This is the front top cover of a low driverless vehicle, 300 a year, for stores down to −20 °C. Nobody stands on it. Datum: the ground under the axle, front at −y.

- The vehicle's outline is x = ±440 and y = −780, with R50 corners. Stay below z = 230.
- It rests at z = 223 on side walls with M5 nuts at x = ±389, y = −560, −280 and 0, and on an end wall at y = −730.
- A lifting carriage dips into a well in the middle. The well's floor has its top at z = 195, its underside at 193 and its sides at x = ±353.5. Its front upstand ends at y = −547. The cover must close the well's sides.
- Safety scanners look out at z = 188 all round. Leave that view free below z = 195 at the outer edge; a scanner's head in one front corner reaches z = 203.
- The rear cover starts at y = 76. The lifting mast's two feet start at y = 75, from x = ±278 to ±412 and from z = 190 to 202.
- A snap-in plug needs a Ø40 hole at x = −160, y = −668.

With no working load, 2 mm DC01 sheet is enough if its edges are turned down. It is laser-cut as one U-shaped blank round the well, bent on straight lines and painted white.

The arms beside the well are narrow, so each gets two bends. The outer lip goes down to z = 197, which leaves 9 mm over the scan plane. The inner one is the well's wall at x = ±355, down to z = 193, level with the underside of the well's floor. That leaves 1.5 mm to the floor, the same as at the front upstand.

The front lip stops at x = ±293 and the side lips at y = −640. A brake can't turn a lip round an R50 corner, and the open corner also gives the scanner's head more room. Small steps in the outline relieve the ends of the bends.

Six 5.5 mm holes take the screws. The rear edge ends at y = 75, 1 mm short of the next cover. The well's walls end sooner, at y = 73, which leaves 2 mm to the mast's feet. If they ran on to the rear edge, they would touch the feet, with no gap for paint and tolerances.

CAD program (OpenSCAD, mm):

```openscad
// Front deck.

$fn = 96;

SIDES = [1, -1];
CLEAR_5 = 5.5;  // clearance hole, ISO 273
HALF_W = 440;
HALF_L = 780;
CORNER_R = 50;
SKIN = 2;  // skirts and decks
DECK = 225;
LIP_LOW = 197;
END_LIP = 293;
SIDE_LIP = 640;
DECK_SEAM = 76;
WELL_X = 355;
WELL_FRONT = -545;
WELL_Z = 195;
HATCH_GAP = 1.5;
PULL_D = 40;
DECK_PLUG_AT = [160, 668];
DECK_SCREW_X = 389;
FRONT_DECK_Y = [-560, -280, 0];

low = DECK - SKIN;
seam = DECK_SEAM - 1;
back = 3 * SKIN;
eps = 0.1;

// A w by h rectangle below and right of the origin, its top left corner rounded.
module rounded_corner(w, h, r) {
    hull() {
        translate([r, -r]) circle(r);
        translate([0, -h]) square([w, h - r]);
        translate([r, -h]) square([w - r, h]);
    }
}

// The section of bent sheet: a flange to the right of the origin and a leg down from it.
module folded(leg, flange = 20, radius = SKIN) {
    difference() {
        rounded_corner(flange, leg, radius + SKIN);
        translate([SKIN, -SKIN]) rounded_corner(flange, leg, radius);
    }
}

// Bent sheet along y, with its outer corner at x and its flange toward +x.
module fold_along_y(x, start, end, leg) {
    translate([x, end, DECK])
        rotate([90, 0, 0])
            linear_extrude(end - start) folded(leg);
}

module both_sides() {
    for (s = SIDES) scale_side(s) children();
}

module scale_side(s) {
    if (s > 0) children();
    else mirror([1, 0, 0]) children();
}

// One half of the deck's outer edge, from the side lip round the corner to the end lip, with the bends' reliefs.
deck_edge = concat(
    [
        [HALF_W - back, -SIDE_LIP - 3],
        [HALF_W, -SIDE_LIP - 3]
    ],
    [for (i = [0:48])
        [HALF_W - CORNER_R + CORNER_R * cos(i * 90 / 48),
         -HALF_L + CORNER_R - CORNER_R * sin(i * 90 / 48)]],
    [
        [END_LIP + 3, -HALF_L],
        [END_LIP + 3, -HALF_L + back]
    ]
);

module plate() {
    half = concat(
        [
            [WELL_X + back, WELL_FRONT - SKIN - HATCH_GAP],
            [WELL_X + back, seam],
            [HALF_W - back, seam]
        ],
        deck_edge
    );
    translate([0, 0, low])
        linear_extrude(SKIN)
            polygon(concat(half, [for (i = [len(half) - 1:-1:0]) [-half[i][0], half[i][1]]]));
}

// The turned-down edges of the deck; the corners stay open for the scanners.
module deck_lips() {
    translate([-END_LIP, -HALF_L, DECK])
        rotate([90, 0, 90])
            linear_extrude(2 * END_LIP) folded(DECK - LIP_LOW);
    both_sides() fold_along_y(-HALF_W, -SIDE_LIP, seam, DECK - LIP_LOW);
}

difference() {
    union() {
        plate();
        deck_lips();
        // the well's walls, which end 2 short of the mast's feet
        both_sides() fold_along_y(WELL_X, WELL_FRONT + 0.5, seam - 2, DECK - WELL_Z + SKIN);
    }
    for (s = SIDES, y = FRONT_DECK_Y)
        translate([s * DECK_SCREW_X, y, low - eps])
            cylinder(d = CLEAR_5, h = SKIN + 2 * eps);
    // over the computer's sockets
    translate([-DECK_PLUG_AT[0], -DECK_PLUG_AT[1], low - eps])
        cylinder(d = PULL_D, h = SKIN + 2 * eps, $fn = 192);
}
```
